Open tube ends on a painted machine frame let in wash water and dirt. Each needs a permanent closure.
- The tube is mild steel, 150 × 200 mm outside with a 6 mm wall. Its outer corners have a radius of 12 mm, its inner ones 6 mm.
- The end is sawn square. The closure may stand up to 15 mm beyond it, but not past the tube's sides.
- It carries no load apart from knocks in handling.
- It goes on before painting and never comes off.
- One frame has six such ends, which makes 300 closures a year.

A flat plate on the end is the simplest closure that can be welded all round from outside. I cut it from 6 mm S235, the same steel and thickness as the tube wall, so both edges take the weld's heat alike.

The outline repeats the tube's, 150 × 200 mm with 12 mm corners, so the plate doesn't stand out at the sides. The weld's bead does, as a flush seam has no step to hold it, so it must be ground flush before painting. The plate lies against the sawn end and adds 6 mm to the length. A plate let into the tube would have to fit the inner corners and would leave a ledge that holds water.

Laser cutting gives the rounded outline in one pass. The plates are small enough to be tumbled, which takes off the sharp edges before welding and painting.

CAD program (CadQuery, mm):

```python
"""End cap."""

import cadquery as cq

FRAME_TUBE = (150, 200, 6)
CAP_T = 6


def make_plate(length, width, t, radius=0):
    plate = cq.Workplane("XY").rect(length, width).extrude(t)
    return plate.edges("|Z").fillet(radius) if radius else plate


result = make_plate(*FRAME_TUBE[:2], CAP_T, 2 * FRAME_TUBE[2])
```
